Rain must stay out of the control box on an outdoor vacuum lifter, and this seal closes the joint under its lid. The rim measures 94 x 122 mm outside, with 4 mm corner radii, and its wall is 3 mm thick. In each corner a post widens it to 11.5 mm from both outer faces, with a 3 mm radius on the inner corner. The lid comes to rest 2 mm above the rim on four round stops of 6 mm, at 41 and 55 mm from the box's middle. Lips under the lid pass 0.3 mm inside the two 94 mm walls, so nothing may overhang there. The lid is opened for service now and then. 150 a year.

Since the lid's stops fix the gap at 2 mm, the choice left is how much to squeeze. Closed-cell foam, 3 mm thick, is pressed by a third. That takes up the unevenness of rim and lid, and closed cells do not soak up water. The foam is a soft grade, ordered at no more than 35 kPa at this squeeze, because the lid is 4 mm PA12 with 110 mm between screws on its long sides. Reckoned roughly as a beam half the lid wide (47 mm, 1700 MPa), it bows there by about 0.3 mm, which leaves nearly 0.7 mm of squeeze. A firm foam would lift it further. This sum takes the lid as whole, but the battery meter's 52.5 mm hole lies at mid-span and leaves less than 8 mm of lid beside it on one long side. There the sum counts on the meter, clamped in its hole, to stiffen the lid. The gap on that side must therefore be measured on the first box with the meter fitted; if it is well over 2.3 mm, the foam must be softer.

The outline follows the rim exactly, 3 mm wide along the walls and wider over the posts, so the lid's lips pass freely. Holes of 6.4 mm let the stops through with 0.2 mm all round. The narrowest foam beside a hole is 2.3 mm, on the inner side of the post.

The ring is one piece, without a joint that could leak. It is laser cut from flat sheet, which needs no die at this volume. The four stops locate only its corners, and the lid's lips reach the foam before they do, so a loose ring could slip off the 3 mm rim or be caught between the posts. The sheet therefore has adhesive on one face: the ring is stuck under the lid, with the stops in its holes and its outer edge flush with the lid's, and comes off and goes back with it. The face toward the rim stays bare, so that the lid still opens for service.

CAD program (FreeCAD, mm):

```python
"""Lid gasket."""

import math

import FreeCAD as App
import Part
from FreeCAD import Vector

SIDES = (1, -1)
BOX_L = 94
BOX_W = 122
BOX_WALL = 3
BOX_R = 4
GASKET_T = 3  # soft closed-cell foam, at most 35 kPa when pressed by a third; its upper face is adhesive and sticks to the lid
LID_STOP_D = 6
POST_R = 5.5
LID_SCREWS = [(sx * 41, sy * 55) for sx in SIDES for sy in SIDES]
UP = Vector(0, 0, 1)


def outline(corners):
    """A face through square (x, y, r) corners; the third number rounds that corner."""
    points = [Vector(x, y, 0) for x, y, r in corners]
    arcs = []
    for i, point in enumerate(points):
        r = corners[i][2]
        back = (points[i - 1] - point).normalize()
        ahead = (points[(i + 1) % len(points)] - point).normalize()
        middle = point + (back + ahead) * (r * (1 - math.sqrt(0.5)))
        arcs.append((point + back * r, middle, point + ahead * r))
    edges = []
    for i, arc in enumerate(arcs):
        edges.append(Part.LineSegment(arcs[i - 1][2], arc[0]).toShape())
        edges.append(Part.Arc(*arc).toShape())
    return Part.Face(Part.Wire(edges))


def mirrored(half):
    """Corners on the +y side, followed by their mirror images."""
    return [*half, *[(x, -y, r) for x, y, r in reversed(half)]]


def block(length, width, height, r):
    """A centred box, its upright edges rounded."""
    x, y = length / 2, width / 2
    return outline([(-x, -y, r), (x, -y, r), (x, y, r), (-x, y, r)]).extrude(UP * height)


def box_room():
    """The inside of the box, between its walls and its four corner posts."""
    a, b = BOX_L / 2 - BOX_WALL, BOX_W / 2 - BOX_WALL
    p, q = [size - POST_R for size in LID_SCREWS[0]]
    return outline(mirrored([(a, q, 1), (p, q, 3), (p, b, 1), (-p, b, 1), (-p, q, 3), (-a, q, 1)]))


gasket = block(BOX_L, BOX_W, GASKET_T, BOX_R)
gasket = gasket.cut(box_room().extrude(UP * GASKET_T))
for x, y in LID_SCREWS:
    gasket = gasket.cut(Part.makeCylinder((LID_STOP_D + 0.4) / 2, GASKET_T, Vector(x, y, 0)))

result = gasket
Part.show(result)
```
